- Supports a resting calf or thigh between the two side tubes of a leg exerciser; the same part serves both places.
- Side tubes: 18 mm across, axes 254 mm apart, so 236 mm is clear between them.
- It hangs in two webbing straps, 20 mm wide and 1.5 mm thick, that pass beneath it and rise to clips on the tubes.
- Along the tubes, the knee axis lies 62 mm (thigh) or 73 mm (calf) from its near end. The knee bends to 120°, and the back of the knee needs room.
- The calf's shell and the thigh's face each other under the bent knee. The knee axis lies 6 mm below the tubes' axes; the flanges' upper side lies level with the tubes' axes on the thigh and 8 mm above them on the calf.
- On the calf, the foot support can come to within 249 mm of the knee axis.
- Load: up to 200 N of leg.
- Touches skin through cloth; wiped with disinfectant after each patient.
- 3,000 a year.

A smooth trough that meets skin and disinfectant suits polypropylene, and 3,000 a year of one shape pays for a mould. Symmetry about the middle lets one part serve calf and thigh.

The trough is an arc of 99 mm radius, 180 mm wide at the top and 58 mm deep, with flat flanges out to 218 mm, which leaves 9 mm to each tube. The flanges are 154 mm long. The wall is 4 mm: the straps run under the trough and carry it from below, so the shell spreads the load and need not span between the tubes.

Each strap goes down through a slot in one flange and up through the other. The slots are 25 × 3.2 mm, a loose fit for 20 mm webbing, and 48 mm apart, which steadies the shell lengthwise.

The edge at the knee is scooped by 53 mm to free the back of the bent knee and to keep the two shells apart. The far edge bulges by 8 mm, and both curved edges are bevelled.

At 120° the calf and thigh tubes stand 60° apart. With a scoop of only 25 mm, the calf shell's lower edge, 97 mm along from the knee axis and 48 mm below it, would come within 97 sin 60° − 48 cos 60° − 56 = 4 mm of the thigh shell's underside. That could trap skin or a finger, which needs 25 mm (ISO 13854). The scoop of 53 mm puts the edge 125 mm along, which leaves 125 sin 60° − 48 cos 60° − 56 = 28 mm.

The slots nearer the knee lie 73 mm from the flanges' near end, so their strap runs 11 mm inside the scooped edge; at 59 mm it would hang 3 mm over it. Each clip is keyed to a hole in its tube. The side tubes' designer is asked to move the hole nearer the knee 14 mm away from it, to 135 mm from the knee axis on the thigh and 146 mm on the calf.

The part in FreeCAD (millimetres):

```python
"""Shell. y = 0 is the knee end of the flanges, z = 0 their upper side."""

import math
import FreeCAD as App
import Part
from FreeCAD import Vector

shell_l, shell_x, shell_lip, shell_depth, shell_t, shell_scallop, shell_bulge, shell_bevel = 154, 109, 90, 58, 4, 53, 8, 11  # the scallop keeps a finger's gap of 25 (ISO 13854) between the calf's shell and the thigh's at 120 degrees
shell_r = (shell_lip**2 + shell_depth**2) / (2 * shell_depth)
shell_slots = (73, 121)  # the first strap runs clear of the scallop
strap_x = 100
strap_w = 20
Y = Vector(0, 1, 0)
Z = Vector(0, 0, 1)
SIDES = (1, -1)


def under_shell(top):
    """The room under the trough with its flanges, reaching far down; top is 0 for its upper side and shell_t for its underside."""
    r, centre = shell_r + top, shell_r - shell_depth
    width, length = 2 * shell_x + 80, shell_l + 70
    room = Part.makeBox(width, length, 100, Vector(-width / 2, -30, -top - 100))
    room = room.cut(Part.makeCylinder(r, length, Vector(0, -30, centre), Y))
    lips = [e for e in room.Edges if abs(e.CenterOfMass.z + top) < 1e-6 and abs(e.CenterOfMass.x) < shell_x]
    return room.makeFillet(5.5 - top, lips)


def shell_edge(x, end):
    """y of the shell's knee end (0) or far end (1) at x."""
    rise = (shell_scallop, shell_bulge)[end]
    r = (shell_lip**2 + rise**2) / (2 * rise)
    return end * shell_l + math.sqrt(r * r - x * x) - (r - rise)


def shell_outline(grow, z):
    """The shell's outline from above, grown outwards by grow, at height z."""
    x, y0, y1 = shell_x + grow, -grow, shell_l + grow
    lip0 = math.sqrt(shell_lip**2 - 2 * shell_scallop * grow)
    lip1 = math.sqrt(shell_lip**2 + 2 * shell_bulge * grow)
    r0, r1 = 7 + grow, 2 + grow
    k0, k1 = r0 * (1 - math.sqrt(0.5)), r1 * (1 - math.sqrt(0.5))
    arcs = [
        ((-lip0, y0), (0, shell_edge(0, 0) - grow), (lip0, y0)),
        ((x - r0, y0), (x - k0, y0 + k0), (x, y0 + r0)),
        ((x, y1 - r1), (x - k1, y1 - k1), (x - r1, y1)),
        ((lip1, y1), (0, shell_edge(0, 1) + grow), (-lip1, y1)),
        ((-x + r1, y1), (-x + k1, y1 - k1), (-x, y1 - r1)),
        ((-x, y0 + r0), (-x + k0, y0 + k0), (-x + r0, y0)),
    ]
    arcs = [[Vector(px, py, z) for px, py in arc] for arc in arcs]
    edges = []
    for arc, following in zip(arcs, arcs[1:] + arcs[:1]):
        edges.append(Part.Arc(*arc).toShape())
        edges.append(Part.LineSegment(arc[2], following[0]).toShape())
    return Part.Wire(edges)


def shell_chamfer(end):
    """The soft bevel along a curved edge."""
    xs, inward = [(shell_lip - 3) * math.sin(k * math.pi / 16) for k in range(-8, 9)], 1 - 2 * end

    def line(dy, deep):
        points = []
        for x in xs:
            scale = 1 + deep(x) / shell_r
            points.append(Vector(x * scale, shell_edge(x, end) + dy, shell_r - shell_depth - math.sqrt(shell_r**2 - x * x) * scale))
        curve = Part.BSplineCurve()
        curve.interpolate(points)
        return curve.toShape()

    ramp = Part.makeRuledSurface(line(inward * (shell_bevel + 2), lambda x: -0.4), line(-inward * 3, lambda x: 2.6 * (1 - (x / xs[-1]) ** 4) - 0.4))
    return ramp.extrude(Z * 20)


def strap_slot():
    """A strap's slot along y, widening upwards by 2 degrees a side."""
    height, r = shell_t + 2, 3.2 / 2
    r_top = r + height * math.tan(math.radians(2))
    half = (strap_w + 5) / 2 - r
    profile = Part.makePolygon([
        Vector(-r, -half, 0),
        Vector(r, -half, 0),
        Vector(r_top, -half, height),
        Vector(-r_top, -half, height),
        Vector(-r, -half, 0),
    ])
    middle = Part.Face(profile).extrude(Y * (2 * half))
    round_end = Part.makeCone(r, r_top, height, Vector(0, half, 0), Z, 180)
    return middle.multiFuse([round_end, round_end.rotated(Vector(0, 0, 0), Z, 180)]).removeSplitter()


height = shell_depth + shell_t + 1
shell = Part.makeLoft([shell_outline(0, 0), shell_outline(height * math.tan(math.radians(1)), -height)], True, True)
shell = shell.common(under_shell(0))
shell = shell.cut([under_shell(shell_t), shell_chamfer(0), shell_chamfer(1)])
slot = strap_slot()
shell = shell.cut([slot.translated(Vector(i * strap_x, y, -shell_t - 1)) for i in SIDES for y in shell_slots])

result = shell
Part.show(result)
```
